We need the sliding quill of a router tailstock, 3,000 a year. It holds Morse 2 tooling and travels 45 mm. Distances are from its nose.

- Body bore: 25.000 to 25.013 mm; play 0.007 to 0.029 mm. Retracted, the bore covers 29 to 111.5 mm; at least 40 mm must stay inside at full travel.
- Tooling: Morse 2, ISO 296, gauge diameter 17.780 mm at the nose; tangs reach 75 mm in.
- Feed nut: M16 x 1 left hand, 15 mm long, seating at 113 mm under a 19 x 3 mm flange.
- Feed screw: M10 x 1.5 left hand. Retracted, its tip stands at 59.5 mm, and its 17 x 2.5 mm collar meets the nut's flange at 116 mm as the rear stop.
- Behind the nut, when retracted: an 18 mm bush flange from 118.5 mm, and a cap floor at 119.5 mm.
- Guide dog: 5.5 mm diameter, tip 10.5 mm from the axis, at 41 mm retracted. It must stop the quill at 86 mm.

Loads: 1,000 N thrust, 38 Nm bending at 74 mm, 3,200 N against the dog. Wood dust gets at the outside.

Dust, sliding and repeated tool changes call for hard surfaces, while the nut's thread should stay soft. C45 does both: it is turned and tapped, the keyway is milled, and induction hardening stops short of the thread. The outside is then ground to 24.99 mm and the socket ground true to it.

The length is 119 mm, 0.5 mm short of the cap's floor, which keeps 45 mm in the body at full travel. The taper is 64 mm deep and opens into a 15 mm bore, so the grinding wheel runs out freely and tangs clear the wall. Lengthwise, a 75 mm tang has room only from 75 - 59.5 = 15.5 mm of travel; further back, the feed screw pushes the tool out. Tanged tools thus have 29.5 mm of travel to work with. At 74 mm, with the keyway cut, the bending stress is about 38,100 / 1,175 = 32 MPa.

The keyway is 5.6 mm wide and 2.5 mm deep, with 0.5 mm under the dog. Its round rear end meets the dog at exactly 45 mm of travel. About 2 mm of wall remains between it and the socket, so its root is rounded. The tail opens to 19.5 mm for 6 mm, to pass over the nut's flange and the bush.

CAD program (FreeCAD, mm):

```python
"""Quill."""

import FreeCAD as App
import Part
from FreeCAD import Vector

MT2_GAUGE, MT2_TAPER, MT2_DEPTH = 17.78, 0.04995, 64
QUILL_PLAY = 0.01  # H6/g5: 0.007 to 0.029
EDGE = 0.5  # broken edges
BORE = 25
QUILL_OUT, QUILL_CHAMFER = 29, 0.8  # fully retracted
QUILL_L, STROKE = 119, 45  # the tail runs back into the cap, so that 45 stays in the bore at full stroke
QUILL_BORE = 15  # room for the feed screw, and core of the nut's seat
SKIRT_BORE, SKIRT_L = 19.5, 6  # the tail passes over the nut's flange, the collar and the bush
GUIDE_X = 12
DOG_D = 5.5
KEYWAY_W, KEYWAY_DEPTH, KEYWAY_ROOT, KEYWAY_OVERRUN = 5.6, 2.5, 0.76, 2  # its hardened rear end is the forward stop
KEYWAY_FROM = QUILL_OUT + GUIDE_X - KEYWAY_OVERRUN
KEYWAY_TO = QUILL_OUT + GUIDE_X + STROKE - (KEYWAY_W - DOG_D) / 2
NUT_D, NUT_PITCH, NUT_L = 16, 1, 15  # screwed in with thread lock; left hand too, so that the rear stop tightens it
NUT_SEAT = NUT_L + 2 * NUT_PITCH


def morse(depth):
    """Diameter of the taper at a depth behind its gauge line."""
    return MT2_GAUGE - MT2_TAPER * depth


def rim(part, d, z):
    """The round edge of that diameter at that height."""
    return [e for e in part.Edges if isinstance(e.Curve, Part.Circle)
            and abs(2 * e.Curve.Radius - d) < 0.001 and abs(e.Curve.Center.z - z) < 0.001]


def bore(d, depth):
    """A round cutter of that diameter, from the tail down to that depth."""
    return Part.makeCylinder(d / 2, depth, Vector(0, 0, QUILL_L - depth))


quill = Part.makeCylinder((BORE - QUILL_PLAY) / 2, QUILL_L)
quill = quill.makeChamfer(QUILL_CHAMFER, [e for e in quill.Edges if isinstance(e.Curve, Part.Circle)])
quill = quill.cut(Part.makeCone(MT2_GAUGE / 2, morse(MT2_DEPTH) / 2, MT2_DEPTH))  # Morse 2 socket
quill = quill.cut(bore(QUILL_BORE, QUILL_L - MT2_DEPTH))
quill = quill.cut(bore(NUT_D, SKIRT_L + NUT_SEAT))
quill = quill.cut(bore(SKIRT_BORE, SKIRT_L))
quill = quill.makeChamfer(EDGE, rim(quill, MT2_GAUGE, 0) + rim(quill, NUT_D, QUILL_L - SKIRT_L))

x, r = BORE / 2 - KEYWAY_DEPTH, KEYWAY_W / 2
p1, p2 = Vector(x, -r, KEYWAY_FROM), Vector(x, -r, KEYWAY_TO)
p3, p4 = Vector(x, r, KEYWAY_TO), Vector(x, r, KEYWAY_FROM)
slot = Part.Wire([
    Part.LineSegment(p1, p2).toShape(),
    Part.Arc(p2, Vector(x, 0, KEYWAY_TO + r), p3).toShape(),
    Part.LineSegment(p3, p4).toShape(),
    Part.Arc(p4, Vector(x, 0, KEYWAY_FROM - r), p1).toShape(),
])
keyway = Part.Face(slot).extrude(Vector(KEYWAY_DEPTH, 0, 0))
keyway = keyway.makeFillet(KEYWAY_ROOT, [e for e in keyway.Edges if abs(e.CenterOfMass.x - x) < 0.001])
quill = quill.cut(keyway)

result = quill
Part.show(result)
```
